This part carries an inspection camera on top of a lift, between two parallel guide rods. Datum: midway between the rods, on the plane of their axes; x runs along the rods and rearward, z up.

- Rods: 10 mm, at y = ±52. The part must lock anywhere along them and come off again.
- Camera: 2 kg, with a foot up to 140 mm across. It is held by a 1/4-20 × 1 in cap screw from below on a 1.6 mm washer, standing 4.8 mm proud, or by four M4 screws on a 22 mm square.
- Fittings beside it reach z = 7, and the foot must clear them.
- At most 15 mm below the datum, and 90 mm along x.
- An M8 camera socket faces rearward. Its M10 × 0.75 body is 12 mm long, and its cable comes from the front.
- That cable arrives underneath at y = -36, in a clip whose M5 screw stands 11.5 mm beside it.
- 200 a year, used indoors.

Two kilograms on a 104 mm span makes only 0.5 N m, so the threads and bores set the size. A block of 6061 bar, 32 × 124 mm and 19 mm thick, takes them all. It is sawn to length, then reamed and tapped in a jig, which suits 200 a year.

The top lies at z = 8, 1 mm above the neighbouring fittings. The underside is at z = -11, which leaves 6 mm under each rod for an M5 set screw. The rod seats are 10.04 mm. The 19 mm thickness also sets the tripod stud: 25.4 - 1.6 - 19 = 4.8 mm.

The 1/4-20 thread is in the middle, with the four M4 threads around it. The socket screws into the rear face at y = 24, clear of both. Its M10 × 0.75 thread is 14 mm deep, and a 9.2 mm hole continues to the front for the cable. The clip's M5 thread is underneath at y = -24.5, 11.5 mm from the cable's line.

The part in OpenSCAD (millimetres):

```openscad
// Camera bridge.

$fn = 96;

LEAD_Y = 36;  // the clipped cable runs at y = -LEAD_Y
P_CLIP_W = 12;
P_CLIP_HX = 11.5;
CLIP_THREAD = 5;
CLIP_PITCH = 0.8;
CLIP_TAP = 10;
GUIDE_D = 10;
GUIDE_Y = 52;
BRIDGE_W = 32;
BRIDGE_L = 124;
BRIDGE_BELOW = 11;
BRIDGE_ABOVE = 8;
CAMERA_THREAD = 6.35;  // 1/4-20 tripod stud and four M4
CAMERA_BOLTS = 22;
OUTLET_AT = [24, -4];
OUTLET_THREAD = 10;
OUTLET_TAIL = 12;
BRIDGE_CLIP = [(BRIDGE_W - P_CLIP_W) / 2, P_CLIP_HX - LEAD_Y, -BRIDGE_BELOW];  // the screw of the last cable clip
eps = 0.01;

// How deep the tap drill goes at full diameter, under a thread of that depth.
function drill_depth(pitch, depth) = depth + 3 * pitch;

// A blind thread, down from the origin, with the tap drill's run-out.
module tapped_hole(size, pitch, depth) {
    core = size - pitch;
    drill = drill_depth(pitch, depth);
    translate([0, 0, -depth])
        cylinder(d = size, h = depth + eps);
    translate([0, 0, -drill])
        cylinder(d = core, h = drill + eps);
}

// A hole from top to bottom of the bridge.
module through_hole(d) {
    translate([0, 0, -BRIDGE_BELOW - eps])
        cylinder(d = d, h = BRIDGE_BELOW + BRIDGE_ABOVE + 2 * eps);
}

// A hole across the full width of the bridge.
module cross_hole(d) {
    rotate([0, 90, 0])
        cylinder(d = d, h = BRIDGE_W + 2 * eps, center = true);
}

GUIDE_BORE = GUIDE_D + 0.04;
OUTLET_TAP = OUTLET_TAIL + 2;
OUTLET_DRILL = 9.2;

module bridge() {
    difference() {
        translate([-BRIDGE_W / 2, -BRIDGE_L / 2, -BRIDGE_BELOW])
            cube([BRIDGE_W, BRIDGE_L, BRIDGE_BELOW + BRIDGE_ABOVE]);

        for (s = [-1, 1])
            translate([0, s * GUIDE_Y, 0]) {
                cross_hole(GUIDE_BORE);
                translate([0, 0, -BRIDGE_BELOW - eps])
                    cylinder(d = 5, h = BRIDGE_BELOW + eps);  // M5 set screws
            }

        through_hole(CAMERA_THREAD);
        for (i = [-1, 1], j = [-1, 1])
            translate([i * CAMERA_BOLTS / 2, j * CAMERA_BOLTS / 2, 0])
                through_hole(4);  // M4

        translate([0, OUTLET_AT[0], OUTLET_AT[1]]) {
            cross_hole(OUTLET_DRILL);  // the cable's way
            translate([BRIDGE_W / 2 - OUTLET_TAP, 0, 0])
                rotate([0, 90, 0])
                    cylinder(d = OUTLET_THREAD, h = OUTLET_TAP + eps);  // M10 x 0.75
        }

        translate(BRIDGE_CLIP)
            rotate([180, 0, 0])
                tapped_hole(CLIP_THREAD, CLIP_PITCH, CLIP_TAP);
    }
}

bridge();
```
